- Job: join the base-axis reducer of a robot arm to the gear case and turret above it, and keep the grease in.
- Datum: the turning axis, and the reducer's flange face at z = 0.
- Below: reducer flange Ø250, with 14 M10 screws from underneath on Ø233, the first at 0°. Its Ø198.96 pilot rises to z = 21.
- Above: the gear case rests at z = 25, with a loose guiding spigot Ø219.75 reaching 3.5 mm down.
- 14 M8 screws on Ø292, at the same angles, come from below and pass on into the turret.
- The middle stays open for gears.
- Room: Ø324 outside.
- Load: 1,160 N m about the axis and 1,960 N m tilting.
- Outer side: coolant splash. 300 a year.

The two joint faces fix the height at 25 mm, so 30 mm S235 plate suits: flame-cut, milled and ground flat on both faces, then rim and bores milled. The outside is Ø310, which leaves 4.5 mm outside the M8 holes.

A Ø199 bore through the ring centres it on the reducer. A recess at its lower mouth, 1.6 mm deep, takes a 2 mm O-ring. The upper face has a Ø220 seat, 4 mm deep, for the spigot, and an O-ring groove from Ø226 to Ø231.6.

That groove lies right above the M10 holes, so those are blind: 17 mm of thread, drilled 20 mm deep. This leaves 25 − 20 − 1.6 = 3.4 mm of steel under the groove, less some 2 mm for the drill's point, and no leak path through a thread.

The M8 holes are plain, Ø9. At about 30 kN a screw they hold 14 × 30 × 0.15 × 0.146 = 9 kN m by friction, far above 1,160 N m.

CAD program (CadQuery, mm):

```python
"""J1 ring, the base axis's. Here z = 0 is the underside of the robot's base: the reducer's flange face, the brief's z = 0, lies at z = 144."""

import cadquery as cq

PITCH = {3: 0.5, 4: 0.7, 5: 0.8, 6: 1, 8: 1.25, 10: 1.5, 12: 1.75}
CLEAR = {3: 3.4, 4: 4.5, 5: 5.5, 6: 6.6, 8: 9, 10: 11, 12: 13.5}
TAP_DRILL = {3: 2.5, 4: 3.3, 5: 4.2, 6: 5, 8: 6.8, 10: 8.5, 12: 10.2}
LEAD_IN = 0.5
GROOVE_WIDE = 2.8
GROOVE_DEEP = 1.6


def tube(inner, outer, z0, z1):
    return cq.Workplane("XY", origin=(0, 0, z0)).circle(outer / 2).circle(inner / 2).extrude(z1 - z0)


RING_R = 155
RING_LOW = 144
RING_HIGH = 169
J1_PILOT = 199
CASE_PILOT = (220, 3.5)
SEAT_FLOOR = RING_HIGH - CASE_PILOT[1] - 0.5
RECESS_TOP = RING_LOW + GROOVE_DEEP

# The ring's section (radius, z), with both pilot bores and their lead-ins
section = [
    (J1_PILOT / 2 + GROOVE_WIDE, RING_LOW),
    (RING_R, RING_LOW),
    (RING_R, RING_HIGH),
    (CASE_PILOT[0] / 2 + LEAD_IN, RING_HIGH),
    (CASE_PILOT[0] / 2, RING_HIGH - LEAD_IN),
    (CASE_PILOT[0] / 2, SEAT_FLOOR),
    (J1_PILOT / 2, SEAT_FLOOR),
    (J1_PILOT / 2, RECESS_TOP + LEAD_IN),
    (J1_PILOT / 2 + LEAD_IN, RECESS_TOP),
    (J1_PILOT / 2 + GROOVE_WIDE, RECESS_TOP),
]
part = cq.Workplane("XZ").polyline(section).close().revolve(360, (0, 0, 0), (0, 1, 0))

# The groove in the top face for an O-ring
groove_bore = CASE_PILOT[0] + 6
part = part.cut(tube(groove_bore, groove_bore + 2 * GROOVE_WIDE, RING_HIGH - GROOVE_DEEP, RING_HIGH))

# Clearance holes for the ring's M8 bolts
underside = cq.Workplane("XY", origin=(0, 0, RING_LOW))
part = part.cut(
    underside.polarArray(292 / 2, 90 + 180 / 14, 360, 14).circle(CLEAR[8] / 2).extrude(RING_HIGH - RING_LOW)
)

# M10 threads for the reducer's flange, and how deep the drill goes before the tap
flange_bolts = underside.polarArray(233 / 2, 0, 360, 14)
part = part.cut(flange_bolts.circle(TAP_DRILL[10] / 2).extrude(17 + 2 * PITCH[10]))
part = part.cut(underside.polarArray(233 / 2, 0, 360, 14).circle(10 / 2).extrude(17))

result = part
```
